A worm drive hangs under the base of a rotating camera mast, and its distance to the gear must be set from below with the gear in place. Design the part between base and worm carrier. Datum: the gear's axis at the base's underside, with y toward the worm.

- Base: four M4 threads at x = ±35, y = 23 and 57.
- Worm carrier: four M4 threads at x = ±12, y = 30 and 44. Its mounting face belongs 4 mm below the base.
- Adjustment: at least 0.5 mm each way along y, to set 0.04 mm of backlash.
- Gear hub about the datum axis: 44 mm diameter up to 6 mm below the base, 38.5 mm above that; keep clear of it.
- The part sits inside a round opening of 76 mm radius about the same axis.
- Gear forces at 7 N m: 233 N along the worm and 85 N away from the gear.
- Dry, 200 a year.

This is a flat plate 4 mm thick, the distance asked between base and carrier. I cut it by laser from 5052-H32. The carrier's screws go in from above, where the plate lies tight against the base, so their holes are countersunk in a jig and the heads end flush.

Four slots, 4.5 mm wide with 1.5 mm of travel along y, take the base's screws. They give 0.75 mm each way and are reached from below. Friction holds the setting: four M4 screws at an assumed 2 kN each and a friction of 0.15 give 1.2 kN, against about 250 N from the gear.

A round cut of 24 mm radius stands 2 mm outside even the hub's widest part, which ends just below the plate. Two ears carry the far slots out to y = 64. With square corners they would reach 76.6 mm from the axis and strike the opening. Rounded by 6 mm they reach 74.3, or 75 at the end of the travel.

The model, in build123d:

```python
"""Carrier plate. Its top lies on z = 0. The slots set the backlash from below, with the gear in place."""

from build123d import *

PLATE = 4
PLATE_X, PLATE_YS, PLATE_EAR, PLATE_WAIST, PLATE_TRAVEL = 35, (23, 57), 7, 50, 1.5  # the plate on which the pan worm slides into mesh
PLATE_SCREWS = [(x, y) for x in (-PLATE_X, PLATE_X) for y in PLATE_YS]
PAN_MODULE = 1
PAN_TEETH = 60
WORM_D = 14
PAN_CENTRES = (PAN_MODULE * PAN_TEETH + WORM_D) / 2
CARRIER_SCREWS = [(x, z) for x in (-12, 12) for z in (-7, 7)]
PAN_HUB_D = 44
CLEAR = {3: 3.4, 4: 4.5, 5: 5.5, 6: 6.6, 8: 9}
SINK = {3: 6.72, 4: 8.96, 5: 11.2}  # ISO 10642
DOWN = (Align.CENTER, Align.CENTER, Align.MAX)
FLIP = Rot(180, 0, 0)


def spots(points, z=0, flip=False, frame=Location()):
    """Places on a face that looks along +z, or along -z if flipped."""
    return [frame * Pos(x, y, z) * (FLIP if flip else Location()) for x, y in points]


def drill(d, depth, mouth=0):
    """A hole at the current places, with a 90 degree mouth of that diameter."""
    Cylinder(d / 2, depth, align=DOWN, mode=Mode.SUBTRACT)
    if mouth:
        Cone(d / 2, mouth / 2, (mouth - d) / 2, align=DOWN, mode=Mode.SUBTRACT)


def outline(*points, plane=Plane.XY):
    """A closed sketch; a third number breaks that corner: a chamfer if positive, a radius if negative."""
    with BuildSketch() as sketch:
        with BuildLine():
            Polyline(*[p[:2] for p in points], close=True)
        make_face()
        for x, y, size in (p for p in points if len(p) == 3):
            corner = sketch.vertices().sort_by_distance((x, y, 0))[0]
            if size > 0:
                chamfer(corner, size)
            else:
                fillet(corner, -size)
    return plane * sketch.sketch


PAN_CARRIER_SCREWS = [(x, PAN_CENTRES + z) for x, z in CARRIER_SCREWS]

outer, inner, near, far, r = PLATE_X + PLATE_EAR, PLATE_X - PLATE_EAR, PLATE_YS[0] - PLATE_EAR, PLATE_YS[1] + PLATE_EAR, 1 - PLATE_EAR
ear = [(outer, near, r), (outer, far, r), (inner, far, r), (inner, PLATE_WAIST, -3)]
with BuildPart() as plate:
    with BuildSketch():
        add(outline(*ear, *[(-x, y, size) for x, y, size in ear[::-1]]))
        Circle(PAN_HUB_D / 2 + 2, mode=Mode.SUBTRACT)
        with Locations(*PLATE_SCREWS):
            SlotCenterToCenter(PLATE_TRAVEL, CLEAR[4], rotation=90, mode=Mode.SUBTRACT)
    extrude(amount=-PLATE)
    with Locations(*spots(PAN_CARRIER_SCREWS)):
        drill(CLEAR[4], PLATE, SINK[4])

result = plate.part
```
